This pinion sits on a servo motor's shaft and drives the gear that turns a robot's waist. Heights are measured down from the motor's mounting face.

- Shaft: 19 mm, ending at 40 mm, with a 6 mm key, an M6 thread in its end and a shoulder at 4 mm.
- Driven gear: module 2, 78 teeth, 20°, centre distance 98 mm, teeth from 42 to 54 mm.
- Shaft seal 45 x 62 x 8 from 8 to 16 mm. It is already in the housing when motor and pinion are lowered in.
- Torque 14.7 N m at peak, up to 4,500 rpm, both ways, with little backlash.
- The gear runs in grease, which must not reach the motor, along the shaft either.
- Nothing may reach below 64 mm.
- Needed: 200 a year.

The centre distance fixes 20 teeth: 98 = 2 × (78 + 20) / 2. At peak the teeth carry 14.7 / 0.020 = 735 N, about 96 MPa at the root over the 12 mm face. 42CrMo4 toughened to 32 HRC takes that, so I hob the teeth to size and avoid a quench that would distort them. They are thinned by 0.04 mm for backlash.

The teeth run from 41 to 56 mm, past the driven gear at both ends. Their 44 mm tips pass through the seal, which runs on a 45 mm track. Only this track is induction hardened; it and the bore are ground.

Between them, a 34 mm neck 16 mm long lets a 50 mm hob run out before it meets the track.

The bore ends in a 14 mm floor with just a hole for the M6 screw. A sealing washer under the screw's head closes it, so grease has no path along the key. At the floor, 2 mm of space at the shaft's end lets the screw pull the pinion against the shoulder. A 26 mm relief, turned before the keyway is cut, lets the tool run out: the keyway's corners lie on a 25.3 mm circle, so in a 25 mm relief it would stop in solid steel. The neck round it is still 4 mm thick.

The part in CadQuery (millimetres):

```python
"""Waist pinion, upright as fitted: z runs up from the robot's foot, and the motor's mounting face lies at z = 354 (DECK_Z)."""

import math
import cadquery as cq


def polar(r, angle):
    return r * math.cos(math.radians(angle)), r * math.sin(math.radians(angle))


def spur_teeth(module, teeth, backlash, z):
    """The outline of an involute gear, 20 degrees, with a tooth on +x."""
    pitch = module * teeth / 2
    base, root, tip = pitch * math.cos(math.radians(20)), pitch - 1.25 * module, pitch + module

    def roll(r):
        a = math.acos(min(base / r, 1))
        return math.tan(a) - a

    def half(r):
        return math.degrees((math.pi * module / 2 - backlash) / (2 * pitch) + roll(pitch) - roll(r))

    low = max(base, root)
    radii = [low + (tip - low) * f for f in (0, 0.15, 0.4, 0.7, 1)]
    gear = cq.Workplane("XY", origin=(0, 0, z)).moveTo(*polar(root, -half(low)))
    for at in (360 * k / teeth for k in range(teeth)):
        rising = [polar(r, at - half(r)) for r in radii]
        falling = [polar(r, at + half(r)) for r in reversed(radii)]
        gear = (
            gear.lineTo(*rising[0])
            .spline(rising[1:], includeCurrent=True)
            .threePointArc(polar(tip, at), falling[0])
            .spline(falling[1:], includeCurrent=True)
            .lineTo(*polar(root, at + half(low)))
            .threePointArc(polar(root, at + 180 / teeth), polar(root, at + 360 / teeth - half(low)))
        )
    return gear.close()


SERVO_SHOULDER = 4
SHAFT_D, SHAFT_L, KEY_W = 19, 40, 6
OUTPUT_PILOT = 3  # the driven gear reaches so far below the face that it is screwed to
GEAR_MODULE = 2
PINION_TEETH = 20
BACKLASH = 0.04
DECK_Z = 354
PINION_SEAL_D = 45

WAIST_INPUT_Z = 303
WHEEL_Z, WHEEL_W = WAIST_INPUT_Z - OUTPUT_PILOT, 12  # both gears are finish-hobbed in toughened bar, and no quench follows
PINION_FLOOR = DECK_Z - SHAFT_L - 2  # bore and keyway are blind, and the screw through the floor has a sealing washer
PINION_START, TEETH_TOP, PINION_TOP = WHEEL_Z - 2, WHEEL_Z + WHEEL_W + 1, DECK_Z - SERVO_SHOULDER
NECK_D, NECK_TOP = 34, 329
EDGE = 0.5
KEYWAY_RELIEF_D, KEYWAY_RELIEF_W = 26, 4  # the keyway's corners lie on a 25.3 circle
SCREW_CLEARANCE = 6.6
KEY_PROUD = 2.5  # DIN 6885
KEYWAY_DEPTH = SHAFT_D / 2 + KEY_PROUD + 0.3

tip_r = GEAR_MODULE * (PINION_TEETH + 2) / 2
seal_r = PINION_SEAL_D / 2
bore_r = SHAFT_D / 2

# Turned blank with its blind bore
pinion = (
    cq.Workplane("XZ")
    .polyline([
        (0, PINION_START),
        (tip_r - EDGE, PINION_START),
        (tip_r, PINION_START + EDGE),
        (tip_r, TEETH_TOP - EDGE),
        (tip_r - EDGE, TEETH_TOP),
        (NECK_D / 2, TEETH_TOP),
        (NECK_D / 2, NECK_TOP),
        (seal_r - EDGE, NECK_TOP),
        (seal_r, NECK_TOP + EDGE),
        (seal_r, PINION_TOP - EDGE),
        (seal_r - EDGE, PINION_TOP),
        (bore_r + EDGE, PINION_TOP),
        (bore_r, PINION_TOP - EDGE),
        (bore_r, PINION_FLOOR),
        (0, PINION_FLOOR),
    ])
    .close()
    .revolve(360, (0, 0, 0), (0, 1, 0))
)

# Keyway relief, screw hole and keyway
floor = cq.Workplane("XY", origin=(0, 0, PINION_FLOOR))
pinion = (
    pinion
    .cut(floor.circle(KEYWAY_RELIEF_D / 2).extrude(KEYWAY_RELIEF_W))
    .cut(
        cq.Workplane("XY", origin=(0, 0, PINION_START - 0.2))
        .circle(SCREW_CLEARANCE / 2)
        .extrude(PINION_FLOOR - PINION_START + 0.4)
    )
    .cut(floor.box(KEYWAY_DEPTH, KEY_W, DECK_Z - PINION_FLOOR, centered=(False, True, False)))
)

# Tooth gaps
gaps = (
    cq.Workplane("XY", origin=(0, 0, PINION_START))
    .circle(GEAR_MODULE * (PINION_TEETH / 2 + 2))
    .extrude(TEETH_TOP - PINION_START)
    .cut(spur_teeth(GEAR_MODULE, PINION_TEETH, BACKLASH, PINION_START).extrude(TEETH_TOP - PINION_START))
)

result = pinion.cut(gaps)
```
